The scale of a sextant is read through a small magnifier on a swinging arm, and this piece joins the magnifier's tube to that arm. The arm is a 3 mm brass plate with an 18.5 mm hole; heights count from its upper face. The tube is 17 mm across above a shoulder and has an M16 x 0.5 thread below it, which ends 7.5 mm under the shoulder. In focus the shoulder stands at 4 mm. The user turns the tube to focus: it must go 2 mm lower and stop there, and rise 3 mm without wobbling. A cap on the tube comes down to 17.7 mm. A finger may press on the tube with 15 N. We build 200 a year, for use at sea.

Focus needs a thread to move the tube and a plain bore to keep it straight, so the holder has both. The M16 x 0.5 thread runs from 3.5 mm below the plate's face to 2 mm above it. From there a 17.06 mm bore guides the tube up to 12.5 mm, clear of the cap. The step between them, at 2 mm, is the lower stop. With the tube 3 mm up, 2.5 mm of thread and 5.5 mm of guide are still engaged.

It is turned from C360 brass bar, bored and threaded in one chucking so that thread and guide share an axis. An 18.3 mm spigot drops into the plate's hole and leaves a 0.1 mm gap all round for solder. A flange 22.8 mm across rests on the plate, so a 15 N press goes into the flange and not into the solder. Above it the wall is about 1 mm, which keeps the holder light at the end of its arm.

The model, in CadQuery:

```python
"""Lens holder."""

import cadquery as cq

HOLDER_SEAT, HOLDER_LOW, HOLDER_STEP, HOLDER_TOP = 18.5, -3.5, 2, 12.5
TUBE_D = 17
TUBE_THREAD = 16

holder = (
    cq.Workplane("XZ")
    .moveTo(TUBE_THREAD / 2, HOLDER_LOW)
    .lineTo(HOLDER_SEAT / 2 - 0.1, HOLDER_LOW)
    .lineTo(HOLDER_SEAT / 2 - 0.1, 0)
    .lineTo(11.4, 0)
    .lineTo(11.4, 1.5)
    .radiusArc((10.4, 3), -1.7)
    .radiusArc((9.5, 4.5), 1.8)
    .lineTo(9.5, HOLDER_TOP)
    .lineTo(TUBE_D / 2 + 0.03, HOLDER_TOP)
    .lineTo(TUBE_D / 2 + 0.03, HOLDER_STEP)
    .lineTo(TUBE_THREAD / 2, HOLDER_STEP)
    .close()
    .revolve(360, (0, 0), (0, 1))
)

result = holder
```
